- Armour trim on the nose of each foot of a rolling toy robot, two per robot, so 200,000 a year.
- It hides the front of the seam between the foot's halves and is green on a foot of black ABS.
- Datum: the seam plane, the floor, and the foot's nearly flat front face.
- The face runs from about 9 to 25 mm above the floor; below it the nose steps back by 0.8 mm. It is about 23 mm wide at 11.5 mm height and 17 mm at 21.5 mm, and curves back beyond these edges.
- Two 3 mm holes run straight back from the face, on the seam, 12 and 20 mm above the floor. The wall there is 2.6 mm thick, with free space behind it.
- Keep 3 mm or more above the floor.
- Loads: bumps into skirting boards at 0.24 m/s, and a 90 N pull that must not free it.

Bumps and a hard pull ask for a solid little block with a broad seat. I make it in ABS, like many toy shells, because ABS takes both paint and solvent cement.

The back follows the foot's front face with a gap of 0.08 mm, which grows to 0.3 mm within 3 mm of the seam. The cap is pushed home until it touches while the cement is wet, so a bump passes into the foot over the rest of the face and not through the pegs. Below the face, up to 8.7 mm above the floor, the back reaches 0.8 mm further toward the nose and keeps the same gap, so the lower edge is backed too. Without this step the gap there would be 0.88 mm, and the cap would thin to about 0.8 mm at 7 mm above the floor with nothing behind it. Two 2.9 mm pegs, cemented in the 3 mm holes, hold it against the pull and keep it from turning. They reach through the wall, so the cement has its full depth.

The cap is 21 mm wide and stands about 2.7 mm proud. Its lower edge is 4.5 mm above the floor, clear of small ridges. The front slopes back toward top and bottom, and its sides are bevelled by up to 1.3 mm. The pegs point along the mould's opening, so the tool needs no slides.

The part in CadQuery (millimetres):

```python
"""Toe cap. X runs across from the seam, Y up from the floor and Z forward; the foot's front face lies at Z = 56.8."""

import math
import cadquery as cq
from cadquery import Vector

SKIN_DRAFT = 2.0  # outer faces at the parting
PAST = 3  # a lofted half runs this far past its parting, and is not trimmed here
SEAT = 0.08  # behind a trim
PEG_D = 3
PEG_PLAY = 0.1  # round a peg, for the solvent cement
SOLE_Z = 3.5
FOOT_ROWS = [
    (-56, 7.5, (7.8, 9), (11.5, 11.5), (17, 11), (21.5, 8.5), (24, 4.3), 24.6),
    (-53, 4.2, (4.6, 14.5), (10, 18.5), (19.5, 17), (26.5, 12.5), (30, 6.5), 30.8),
    (-46, SOLE_Z, (4, 22), (10, 26), (22, 23), (30.5, 17), (35.3, 8.5), 36.5),
    (-35, SOLE_Z, (4, 27.5), (10, 30.5), (23, 26.5), (32.5, 19.5), (38.3, 10), 39.8),
    (-23, SOLE_Z, (4, 29), (10, 31.5), (23, 28.3), (32.5, 21.5), (37.6, 11), 38.8),
    (-10, SOLE_Z, (4, 29.5), (10, 31.5), (23, 28.5), (31, 22), (35.5, 12), 36.3),
    (14, SOLE_Z, (4, 29.5), (10, 31.5), (22, 28), (30.3, 22), (34.8, 12), 35.6),
    (35, SOLE_Z, (4, 27), (10, 29), (21, 26.3), (29.3, 21.5), (34, 12), 34.8),
    (45, SOLE_Z, (4, 21.5), (10, 23.5), (18, 21.5), (24.5, 17), (28.3, 9), 29.2),
    (52.5, 4.5, (4.8, 12.5), (9.5, 14.5), (14, 13.5), (17, 10.5), (19, 5.5), 19.5)]
TOE_STEP = 0.8
TOE_STEP_Y = 8.7  # height of the step in the cap's back, just under the edge of the foot's raised face
TOE_CAP_ROWS = [(4.5, 10.3, 57), (14, 10.5, 59.5), (19.5, 10.5, 59.2), (25.5, 6.5, 57.8)]  # z, half width, how far forward
TOE_PEGS = (12, 20)  # heights


def tan(degrees):
    return math.tan(math.radians(degrees))


def paired(points):
    """A symmetric outline from its right half."""
    return [*points, *((-x, y) for x, y in reversed(points))]


def widened(points, by):
    """The polygon with every side moved outward."""
    ring = [Vector(*p) for p in points]
    way = math.copysign(1, sum(a.cross(b).z for a, b in zip(ring, ring[1:] + ring[:1])))
    normals = [(b - a).normalized().cross(Vector(0, 0, way)) for a, b in zip(ring, ring[1:] + ring[:1])]
    return [(p + (m + n) * (by / max(1 + m.dot(n), 0.25))).toTuple()[:2] for p, m, n in zip(ring, normals[-1:] + normals[:-1], normals)]


def stack(levels):
    """A solid with flat sides through (z, polygon) levels."""
    rings = [[Vector(x, y, z) for x, y in points] for z, points in levels]
    outlines = [rings[0], rings[-1]]
    for low, high in zip(rings, rings[1:]):
        outlines += [list(corners) for corners in zip(low, low[1:] + low[:1], high[1:] + high[:1], high)]
    faces = [cq.Face.makeFromWires(cq.Wire.makePolygon(outline, close=True)) for outline in outlines]
    return cq.Solid.makeSolid(cq.Shell.makeShell(faces))


def peg(spot, z0, z1, d=PEG_D - PEG_PLAY):
    """A peg with a lead-in at its tip, z1."""
    lead = math.copysign(0.4, z1 - z0)
    return (
        cq.Workplane("XZ")
        .polyline([(0, z0), (d / 2, z0), (d / 2, z1 - lead), (d / 2 - 0.35, z1), (0, z1)])
        .close()
        .revolve(360, (0, 0), (0, 1))
        .translate((*spot, 0))
    )


def grown(rows, grow):
    """The rows of a surface that lies grow outside the given one."""
    out = []
    for k, (station, points) in enumerate(rows):
        (s0, before), (s1, after) = rows[max(k - 1, 0)], rows[min(k + 1, len(rows) - 1)]
        sides = [Vector(*b) - Vector(*a) for a, b in zip(points, points[1:])]
        normals = [Vector(-e.y, e.x).normalized() for e in sides]
        spread = [Vector(*b) - Vector(*a) for a, b in zip(before, after)]
        slopes = [math.atan(n.dot(p + q) / 2 / (s1 - s0)) for n, p, q in zip(normals, spread, spread[1:])]
        shift = {0: -1, len(rows) - 1: 1}.get(k, -sum(math.sin(a) * e.Length for a, e in zip(slopes, sides)) / sum(e.Length for e in sides))
        moves = [n * (grow * min((1 + shift * math.sin(a)) / math.cos(a), 2)) for n, a in zip(normals, slopes)]
        inner = [(p + q) * (1 / (1 + m.dot(n))) for p, q, m, n in zip(moves, moves[1:], normals, normals[1:])]
        ends = [Vector(moves[i].dot(normals[i]) / normals[i].x, 0) for i in (0, -1)]
        out.append((station + grow * shift, [(Vector(*p) + m).toTuple()[:2] for p, m in zip(points, [ends[0], *inner, ends[1]])]))
    return out


def eased(rows, step=5):
    """Rows at even steps, on curves that pass through the given ones and never overshoot them."""
    flat = [(s, *(v for p in points for v in p)) for s, points in rows]
    spans = [max(math.hypot(b[0] - a[0], v - u) for u, v in zip(a[1:], b[1:])) for a, b in zip(flat, flat[1:])]
    rates = [[(v - u) / h for u, v in zip(a, b)] for a, b, h in zip(flat, flat[1:], spans)]
    slopes = [rates[0], *([2 * p * q / (p + q) if p * q > 0 else 0 for p, q in zip(a, b)] for a, b in zip(rates, rates[1:])), rates[-1]]
    out, count = [], min(max(round(sum(spans) / step), 8), 32)
    for i in range(count):
        s, k = i * sum(spans) / (count - 1), 0
        while k < len(spans) - 1 and s > spans[k]:
            s, k = s - spans[k], k + 1
        t, h = s / spans[k], spans[k]
        row = [(1 + 2 * t) * (1 - t) ** 2 * a + t * (1 - t) ** 2 * h * p + t * t * (3 - 2 * t) * b + t * t * (t - 1) * h * q
               for a, b, p, q in zip(flat[k], flat[k + 1], slopes[k], slopes[k + 1])]
        out.append((row[0], list(zip(row[1::2], row[2::2]))))
    return out


def sided(table):
    """Rows from lines of (station, first edge, (across, depth), ..., last edge)."""
    return [(s, [(first, 0), *points, (last, 0)]) for s, first, *points, last in table]


def bevelled(points, z0, z1, bevel):
    """A drafted block with a chamfer round its top."""
    lean = (z1 - z0) * tan(SKIN_DRAFT)
    return stack([(z0, points), (z1 - bevel, widened(points, -lean)), (z1, widened(points, -lean - bevel))])


def foot_skin(side, grow):
    """Half of the foot in the toe cap's frame: X across, Y up, Z forward.
    Each row runs from parting to parting, with a crease at the edge of the sole."""
    rows = eased(grown(sided(FOOT_ROWS), grow))
    mean = [sum(math.dist(p[i], p[i + 1]) for _, p in rows) / len(rows) for i in range(len(rows[0][1]) - 1)]
    lengths = [*mean[1:], PAST]
    parameters = [sum(lengths[:n]) for n in range(len(lengths) + 1)]
    wires = []
    for station, points in rows:
        tilt = tan(SKIN_DRAFT) * (2 * (station - rows[0][0]) / (rows[-1][0] - rows[0][0]) - 1)

        def spot(across, depth):
            return Vector(side * depth, across, depth * tilt - station)

        p, q = points[:2]
        first = spot(p[0] + (p[0] - q[0]) * PAST / max(q[1], 1), -PAST)
        last = spot(points[-1][0] + PAST * tan(SKIN_DRAFT) / 2, -PAST)
        curve = [*(spot(*point) for point in points[1:]), last]
        wires.append(cq.Wire.assembleEdges([
            cq.Edge.makeLine(first, curve[0]),
            cq.Edge.makeSpline(curve, parameters=parameters),
            cq.Edge.makeLine(last, first),
        ]))
    return cq.Workplane(obj=cq.Solid.makeLoft(wires))


block = bevelled(paired([(a, z) for z, a, _ in TOE_CAP_ROWS]), 52, TOE_CAP_ROWS[1][2] + 0.1, 1.4)
side_view = (
    cq.Workplane("YZ")
    .polyline([
        (0, 46),
        (30, 46),
        (30, TOE_CAP_ROWS[-1][2] - 1),
        *((z, ahead) for z, _, ahead in reversed(TOE_CAP_ROWS[1:])),
        (0, TOE_CAP_ROWS[0][2] - 1),
    ])
    .close()
    .extrude(20, both=True)
)
cap = cq.Workplane(obj=block).intersect(side_view)

# the nose below the step
for side in (1, -1):
    cap = cap.cut(foot_skin(side, SEAT))

# What the foot's raised face takes from the cap, down to the step; the step's edge is drafted by about 3 degrees.
room = (
    cq.Workplane("YZ")
    .polyline([(TOE_STEP_Y - 0.35, 50), (30, 50), (30, 58), (TOE_STEP_Y + 0.05, 58)])
    .close()
    .extrude(15, both=True)
)
for side in (1, -1):
    cap = cap.cut(room.intersect(foot_skin(side, TOE_STEP + SEAT)))

for z in TOE_PEGS:
    cap = cap.union(peg((0, z), 57.2, 53.4))

result = cap
```
